We need a part that joins a servo motor to a planetary reducer, in line, inside a closed pod. Measure from the reducer's rear face.

The reducer has a 56 mm spigot 4 mm long and four M6 threads on radius 36, one of them straight above the axis. The motor's flange is 100 mm square, with a 95 mm pilot 3 mm long and four M8 screws on radius 57.5. Its 40 mm shaft enters a clamp hub, 44 mm across, whose socket ends 4 mm behind the datum. The hub's screw lies at 28 mm, 15 mm to the right of the axis as seen from the motor, and is reached from above.

Eight M6 screws on radius 62 hold the reducer from this side; two of them lie 57 mm below the axis. The pod's floor is bored to 80 mm radius, and the drive slides in along it. A long M6 screw, 72 mm below the axis, pulls on this part from the motor's side with 150 N. It drives a wedge under the motor, which pushes the motor up with 440 N, some 50 mm behind its flange.

Motor: 6 kg, 14 N m. Yearly need: 600.

Shaft and hub must line up, so both pilots are cut from the motor's side in one milling set-up. The material is 6061 plate.

The length follows from the shaft: 40 mm of shaft and a socket floor at 4 mm need 44, so 45 mm leaves 1 mm free. A 10 mm wall takes the reducer's screws. Behind it an 86 mm room clears the hub and the screw heads, and the M8 threads for the motor are 18 mm deep.

Below, the square grows into a foot of 79.9 mm radius. It guides the drive along the floor and hangs 0.1 mm clear once the reducer is seated, so it doesn't strain the joint. The foot also has the M6 thread for the long screw.

The foot covers the two lowest reducer screws. Two 12 mm holes let them and their key through, since an M6 head is 10 mm across. A third 12 mm hole, from above, leads to the clamp screw.

The model, in FreeCAD:

```python
"""Motor adapter. z = 0 lies on the reducer."""

import math
import FreeCAD as App
import Part
from FreeCAD import Vector

CAP_BORE = 160
PITCH = {3: 0.5, 4: 0.7, 5: 0.8, 6: 1, 8: 1.25}
TAP_DRILL = {3: 2.5, 4: 3.3, 5: 4.2, 6: 5, 8: 6.8}
RUN_OUT = 3  # pitches
DRILL_POINT = 140
CLEARANCE = {3: 3.4, 4: 4.5, 5: 5.5, 6: 6.6, 8: 9}
CASE_REAR = 140
CASE_SCREW_R = 62
CASE_SCREWS = 8
CASE_SPIGOT_D = 56
ADAPTER_SCREW_R = 36
CLAMP_AT = 168
CLAMP_SCREW_OFF = 15
ADAPTER_L, ADAPTER_CORNER_D, ADAPTER_WALL, ADAPTER_ROOM_D, ADAPTER_KEYHOLE_D, ADAPTER_THREAD = 45, 136, 10, 86, 12, 18
FOOT_GAP = 0.1  # the drive slides in on the adapter's foot, which hangs so far clear of the saddle once the reducer is screwed down
MOTOR_W = 100
MOTOR_PILOT_D = 95
MOTOR_PILOT_L = 3
MOTOR_SCREW_R = 57.5
BRIDGE_SCREW_R = 72
BRIDGE_THREAD = 22


def tan(degrees):
    return math.tan(math.radians(degrees))


def polar(radius, degrees):
    return radius * math.cos(math.radians(degrees)), radius * math.sin(math.radians(degrees))


def circle_of(radius, count, start=0):
    return [polar(radius, start + 360 * k / count) for k in range(count)]


def drilled(d, depth, angle=DRILL_POINT):
    """A blind hole that runs down from z = 0 and ends in the drill's point."""
    point = d / 2 / tan(angle / 2)
    hole = Part.makeCylinder(d / 2, depth, Vector(0, 0, -depth))
    return hole.fuse(Part.makeCone(0, d / 2, point, Vector(0, 0, -depth - point)))


def tapped_hole(d, thread):
    """A blind tapped hole that runs down from z = 0."""
    hole = drilled(TAP_DRILL[d], thread + RUN_OUT * PITCH[d])
    return hole.fuse(Part.makeCylinder(d / 2, thread, Vector(0, 0, -thread))).removeSplitter()


CASE_HOLES = circle_of(CASE_SCREW_R, CASE_SCREWS, 180 / CASE_SCREWS)
ADAPTER_HOLES = circle_of(ADAPTER_SCREW_R, 4)
MOTOR_HOLES = circle_of(MOTOR_SCREW_R, 4, 45)
FOOT_HOLES = [(x, y) for x, y in CASE_HOLES if y < -MOTOR_W / 2]  # the two lowest reducer screws pass through the foot


def adapter_outline():
    """The motor's square, with a foot over the pod's saddle."""
    w = MOTOR_W / 2
    foot_r = CAP_BORE / 2 - FOOT_GAP
    foot = -math.sqrt(foot_r ** 2 - w ** 2)
    # the square's corners are turned off like those of the motor's own flange
    corner = math.sqrt((ADAPTER_CORNER_D / 2) ** 2 - w ** 2)
    x, y = polar(ADAPTER_CORNER_D / 2, 45)
    edges = [
        Part.LineSegment(Vector(w, foot, 0), Vector(w, corner, 0)),
        Part.Arc(Vector(w, corner, 0), Vector(x, y, 0), Vector(corner, w, 0)),
        Part.LineSegment(Vector(corner, w, 0), Vector(-corner, w, 0)),
        Part.Arc(Vector(-corner, w, 0), Vector(-x, y, 0), Vector(-w, corner, 0)),
        Part.LineSegment(Vector(-w, corner, 0), Vector(-w, foot, 0)),
        Part.Arc(Vector(-w, foot, 0), Vector(0, -foot_r, 0), Vector(w, foot, 0)),
    ]
    return Part.Face(Part.Wire([edge.toShape() for edge in edges]))


step = ADAPTER_L - MOTOR_PILOT_L - 1
adapter = adapter_outline().extrude(Vector(0, 0, ADAPTER_L))

# spigot bore, room and motor pilot, with a chamfer at either end
adapter = adapter.cut(Part.makeCylinder(CASE_SPIGOT_D / 2, ADAPTER_L))
adapter = adapter.cut(Part.makeCone(CASE_SPIGOT_D / 2 + 0.5, CASE_SPIGOT_D / 2, 0.5))
adapter = adapter.cut(Part.makeCylinder(ADAPTER_ROOM_D / 2, ADAPTER_L - ADAPTER_WALL, Vector(0, 0, ADAPTER_WALL)))
adapter = adapter.cut(Part.makeCylinder(MOTOR_PILOT_D / 2, ADAPTER_L - step, Vector(0, 0, step)))
adapter = adapter.cut(Part.makeCone(MOTOR_PILOT_D / 2, MOTOR_PILOT_D / 2 + 0.5, 0.5, Vector(0, 0, ADAPTER_L - 0.5)))

for x, y in ADAPTER_HOLES:
    adapter = adapter.cut(Part.makeCylinder(CLEARANCE[6] / 2, ADAPTER_WALL, Vector(x, y, 0)))
for x, y in FOOT_HOLES:
    adapter = adapter.cut(Part.makeCylinder(ADAPTER_KEYHOLE_D / 2, ADAPTER_L, Vector(x, y, 0)))
for x, y in MOTOR_HOLES:
    adapter = adapter.cut(tapped_hole(8, ADAPTER_THREAD).translated(Vector(x, y, ADAPTER_L)))
adapter = adapter.cut(tapped_hole(6, BRIDGE_THREAD).translated(Vector(0, -BRIDGE_SCREW_R, ADAPTER_L)))
adapter = adapter.cut(Part.makeCylinder(ADAPTER_KEYHOLE_D / 2, MOTOR_W, Vector(CLAMP_SCREW_OFF, 0, CLAMP_AT - CASE_REAR), Vector(0, 1, 0)))  # for the clamp screw's key

result = adapter.removeSplitter()
Part.show(result)
```
